A robot driving on frameless glass must notice the pane's edge at each corner. This part feels the glass and works a switch. Heights are from the glass, on the part's own axis.

- It slides in an ABS sleeve that reaches from 5 to 22 mm. The bore is at least 4.2 mm up to a step at 15.5 mm, and at least 3.1 mm above it.
- A spring of 3.9 mm outside and 3.4 mm inside diameter pushes against that step. It is 8 mm long with the part fully out.
- Fully out, it reaches 3 mm past the glass plane; it can move in by 4 mm.
- A DIN 6799 clip, size 1.9, rests on the sleeve's top and keeps the part in.
- The switch's lever lies across the axis at 24.8 mm when the part is out.
- When the robot backs up, the pane's edge must push it in again, with about 5 N from the side.
- A 16 mm roller turns round the sleeve and touches the window frame first.
- Wet, no grease; 120,000 a year.

The hard moment is the way back onto the pane, when a sharp glass edge hits the foot from the side. The foot is therefore a flat cone of 32 degrees. With the plunger out, the cone runs from the 1.5 mm tip radius to 0.2 mm above the glass plane, so the edge meets a slope and not the upright rim. At 11.2 mm the foot stays inside the roller.

Acetal slides on ABS without grease. The 4 mm stem and 2.8 mm rod have at least 0.2 and 0.3 mm of play in the two bores, and guide it at two heights. The shoulder between them, at 7.5 mm, carries the spring.

The foot's back lies 4 mm below the sleeve and stops the inward travel. The clip's groove starts at 22 mm and stops the outward travel. The rod's round top lets the lever roll over it as it tilts. The mould parts along the axis, because the groove couldn't be drawn lengthwise.

The part in CadQuery (millimetres):

```python
"""Plunger. Its flat cone is higher than the drop, so that the pane's edge pushes it back in with 5 N. The foot's back stops on the sleeve."""

import math
import cadquery as cq

SEAM_Z = 22
SLEEVE_Z = 5
FOOT_D, FOOT_SLOPE, TIP_R, STEM_D, STEM_TOP, ROD_D, ROD_TOP = 11.2, 32, 1.5, 4, 7.5, 2.8, 24.8
PLUNGER_DROP = 3
PLUNGER_TRAVEL = 4
CLIP_GROOVE = 1.9
CLIP_T = 0.5


def polar(radius, angle, centre=(0, 0)):
    return centre[0] + radius * math.cos(math.radians(angle)), centre[1] + radius * math.sin(math.radians(angle))


def lean(height, draft):
    return abs(height) * math.tan(math.radians(draft))


tip_centre = (0, TIP_R - PLUNGER_DROP)
nose = polar(TIP_R, FOOT_SLOPE - 90, tip_centre)
foot, stem, rod, back = FOOT_D / 2, STEM_D / 2, ROD_D / 2, SLEEVE_Z - PLUNGER_TRAVEL
rim = nose[1] + lean(foot - nose[0], FOOT_SLOPE)
groove = [(rod, SEAM_Z), (CLIP_GROOVE / 2, SEAM_Z), (CLIP_GROOVE / 2, SEAM_Z + CLIP_T + 0.05), (rod, SEAM_Z + CLIP_T + 0.05)]
plunger = (
    cq.Workplane("XZ")
    .moveTo(0, -PLUNGER_DROP)
    .threePointArc(polar(TIP_R, FOOT_SLOPE / 2 - 90, tip_centre), nose)
    .polyline(
        [(foot, rim), (foot, back), (stem, back), (stem, STEM_TOP), (rod, STEM_TOP), *groove, (rod, ROD_TOP - rod)],
        includeCurrent=True,
    )
    .threePointArc(polar(rod, 45, (0, ROD_TOP - rod)), (0, ROD_TOP))
    .close()
    .revolve(360, (0, 0, 0), (0, 1, 0))
)

result = plunger
```
